Lower shell for a camera on a robot's wrist. It protects lens and lamps, and comes off for service. Zero is the seam with the upper shell, on the lens axis; x points away from the robot's tool.

- Upper shell: 60 × 65 mm outline with 24 mm corners. A step inside its edge starts 1.25 mm in from the outline and is 3 mm deep, with 1 mm of squeezed foam at its end.
- Two M3 posts end 61.2 mm below the seam, at (14, −14) and (−14, 14).
- A 36 × 36 mm lamp board lies 51.6 to 53.2 mm below the seam. The lens passes through it and ends at 54.8 mm.
- A glass disc, 30 × 1 mm, must sit in front of the lens.
- Toward the tool, stay within 34 mm of the lens axis.
- IP54; hands may push with 100 N.
- Make 1,000 a year.

This is a deep cup, open at the seam, so it is moulded in PC-ABS with the open end as the way out for the core. Each side leans in 2.5 mm over the 63.4 mm depth, about 2.3° of draft. The side wall is 2.8 mm, for hands, and the floor 2.2 mm.

A tongue 2 mm high and 1.35 mm thick enters the step in the upper shell with 0.15 mm of play and presses on the foam. The floor rests on the two posts and has a 3.4 mm hole for each screw, so two screws free the whole hood. A nylon washer under each screw's head seals its hole.

A 26 mm opening lets lens and lamps see out, and a shallow seat behind it takes the glass from inside. The glass is glued in all round, to seal it and to hold it against a push from outside. Plain glass is too weak here: a thumb's 100 N, spread over a 10 mm circle, bends it with 3 × 100 / (2π × 1²) × (1.22 × ln(13/5) + 1) ≈ 103 MPa, and it breaks at about 40 MPa. So the window's designer is asked for a disc of chemically toughened glass, 30 × 1 mm, which bears about 150 MPa; the seat is drawn for that size. The floor's inner corner has a 1.4 mm radius. The two corners toward the tool are flats, 4 mm thick, with a flute 2.3 mm deep that leaves 1.7 mm of wall. A push of 100 N in the flute's middle gives at most 1.01 × 100 / 1.66² ≈ 37 MPa, and PC-ABS yields at about 50 MPa. A 0.3 mm step runs round the lower end.

The part in FreeCAD (millimetres):

```python
"""Pod hood, the lower shell. The lens axis is at X = 77 and the seam at Z = -42; Z points up, to the upper shell."""

import math

import FreeCAD as App
import Part
from FreeCAD import Vector

CLEARANCE = {2: 2.2, 3: 3.4, 4: 4.5, 6: 6.6, 10: 11}
WALL, BOARD = 2.2, 1.6  # mouldings, circuit boards
INSIDE_ROUND = 0.5  # radius of a moulding's inside corners, as a share of its wall
POSTS = (12, 8, 16)
POD_X, POD_SEAM, POD_HALF, POD_CORNER = 77, -42, (30, 32.5), 24
HOOD_STEP = (0.3, 4.5)
POD_POSTS, POD_BOSS_Z, POD_POST = ((POD_X + 14, -14), (POD_X - 14, 14)), -13.6, 40  # they hang lamp board and hood from the upper shell
HOOD_WALL = 2.8
LIP = 1.4
LIP_HEIGHT = 2
LAMP_Z = POD_BOSS_Z - 2 * POD_POST - BOARD
HOOD_END, HOOD_TAPER, HOOD_CHAMFER, WINDOW_R = LAMP_Z - POSTS[1] - WALL, 2.5, 14, 13


def rounded_polygon(points, radii):
    """A closed wire through the points, with an arc at each corner."""
    arcs = []
    for i, (point, radius) in enumerate(zip(points, radii)):
        back = (points[i - 1] - point).normalize()
        ahead = (points[(i + 1) % len(points)] - point).normalize()
        half = back.getAngle(ahead) / 2
        reach = radius / math.tan(half)
        middle = (back + ahead).normalize() * (radius / math.sin(half) - radius)
        arcs.append(Part.Arc(point + back * reach, point + middle, point + ahead * reach))
    edges = []
    for i, arc in enumerate(arcs):
        edges.append(Part.LineSegment(arcs[i - 1].EndPoint, arc.StartPoint).toShape())
        edges.append(arc.toShape())
    return Part.Wire(edges)


def rounded_rectangle(centre, width, height, radius):
    """A level rectangle about its centre, with round corners."""
    x, y = width / 2, height / 2
    corners = [centre + Vector(*p, 0) for p in ((x, -y), (x, y), (-x, y), (-x, -y))]
    return rounded_polygon(corners, [radius] * 4)


def seam_sketch(inset):
    """The upper shell's outline at the seam."""
    width, height = (2 * (half - inset) for half in POD_HALF)
    return Part.Face(rounded_rectangle(Vector(POD_X, 0, POD_SEAM), width, height, POD_CORNER - inset))


def hood_sketch(z, wall=0.0, blend=3):
    """Round toward the outside, with two flat corners toward the tool."""
    shrink = wall + HOOD_TAPER * (POD_SEAM - z) / (POD_SEAM - HOOD_END)
    x, y, corner = POD_HALF[0] - shrink, POD_HALF[1] - shrink, HOOD_CHAMFER
    points = ((x, -y), (x, y), (corner - x, y), (-x, y - corner), (-x, corner - y), (corner - x, -y))
    return rounded_polygon([Vector(POD_X + px, py, z) for px, py in points], [POD_CORNER - shrink] * 2 + [blend] * 4)


def edges_at(shape, z):
    """The edges that lie at one height."""
    return [e for e in shape.Edges if abs(e.CenterOfMass.z - z) < 0.001]


def hood_outside():
    depth, seam = HOOD_STEP[0], HOOD_END + HOOD_STEP[1]
    upper = Part.makeLoft([hood_sketch(POD_SEAM), hood_sketch(seam)], True)
    lower = Part.makeLoft([hood_sketch(seam, depth), hood_sketch(HOOD_END, depth)], True)
    part = upper.fuse(lower).removeSplitter()
    part = part.makeFillet(1.5, edges_at(part, HOOD_END))
    x, y = POD_HALF
    for side in (1, -1):  # a flute down each flat corner
        sections = []
        for z, width in ((POD_SEAM - 7, 13), (HOOD_END - 1, 14.5)):
            shrink = HOOD_TAPER * (POD_SEAM - z) / (POD_SEAM - HOOD_END) + HOOD_CHAMFER / 2
            centre = Vector(POD_X - x + shrink, side * (y - shrink), z)
            section = rounded_rectangle(centre, width, 4.6, 1.8)
            section.rotate(centre, Vector(0, 0, 1), 45 * side)
            sections.append(section)
        part = part.cut(Part.makeLoft(sections, True))
    return part


def hood_room():
    room = Part.makeLoft([hood_sketch(POD_SEAM, HOOD_WALL, 17), hood_sketch(HOOD_END + WALL, HOOD_WALL)], True)  # the wide blends carry the lip
    room = room.makeFillet(INSIDE_ROUND * HOOD_WALL, edges_at(room, HOOD_END + WALL))
    window = Part.makeCylinder(WINDOW_R, WALL, Vector(POD_X, 0, HOOD_END))
    seat = Part.makeCylinder(WINDOW_R + 2.3, 1, Vector(POD_X, 0, HOOD_END + WALL - 1))  # the seat of the glass, which must be chemically toughened
    holes = [Part.makeCylinder(CLEARANCE[3] / 2, WALL, Vector(x, y, HOOD_END)) for x, y in POD_POSTS]
    return room.multiFuse([window, seat] + holes).removeSplitter()


def hood_lip():
    up = Vector(0, 0, LIP_HEIGHT)
    return seam_sketch(HOOD_WALL - LIP).extrude(up).cut(seam_sketch(HOOD_WALL - 0.05).extrude(up))


result = hood_outside().cut(hood_room()).fuse(hood_lip()).removeSplitter()
Part.show(result)
```
